The top of an upright roasting spit turns in a steel socket that is lowered over it by hand. The spit's tip is stainless, 11.8 mm across, with a point that narrows to 6 mm. It turns at up to 10 rpm, and the knife can press it sideways with 300 N. This piece lines the socket's lower end, in a plain hole 17 mm across and 25 mm deep, and must stay there when the socket is pulled up. Nobody will oil it, and it sits in hot, fatty air above the meat. The person lowering the socket can't see the hole, so the tip should find its way in from 4 mm aside. 300 a year.

Stainless turning dry on stainless tends to seize, so the lining is phosphor bronze, turned from bar.

The bore is 12.0 mm, which gives the tip 0.2 mm of play: room for heat, fat and a spit that isn't quite straight. At 300 N over 22 mm of bore the pressure is 300 / (12 x 22) = 1.1 MPa, which is light for bronze at 10 rpm.

The mouth opens to 15 mm over the lowest 3 mm. A 6 mm point finds it from 4.5 mm aside and is led into the bore. The outside is knurled to 17.04 mm. Bronze is softer than the socket's steel, so the knurl's crests squash and grip the plain hole when pressed in, and it needs no screw or glue. With only 0.04 mm to squash, the hole must be reamed to 17 H7, and the knurl, which never rolls up quite evenly, skimmed to between 17.04 and 17.06 mm: with the hole at its widest, 17.018 mm, at least 0.022 mm of squeeze is left. The last millimetre tapers to 16.4 mm to start it straight. It fills the whole 25 mm depth.

CAD program (FreeCAD, mm):

```python
"""Socket bush."""

import FreeCAD as App
import Part
from FreeCAD import Vector

SPIT_TIP_D = 11.8
BUSH_L = 25


def turned(profile):
    """Revolves a half section of (radius, z) about z."""
    points = [Vector(x, 0, z) for x, z in profile]
    face = Part.Face(Part.makePolygon(points + points[:1]))
    return face.revolve(Vector(0, 0, 0), Vector(0, 0, 1), 360)


r = SPIT_TIP_D / 2 + 0.1
bush = turned([(r + 1.5, 0), (8.52, 0), (8.52, BUSH_L - 1), (8.2, BUSH_L), (r, BUSH_L), (r, 3)])  # knurled outside

result = bush
Part.show(result)
```
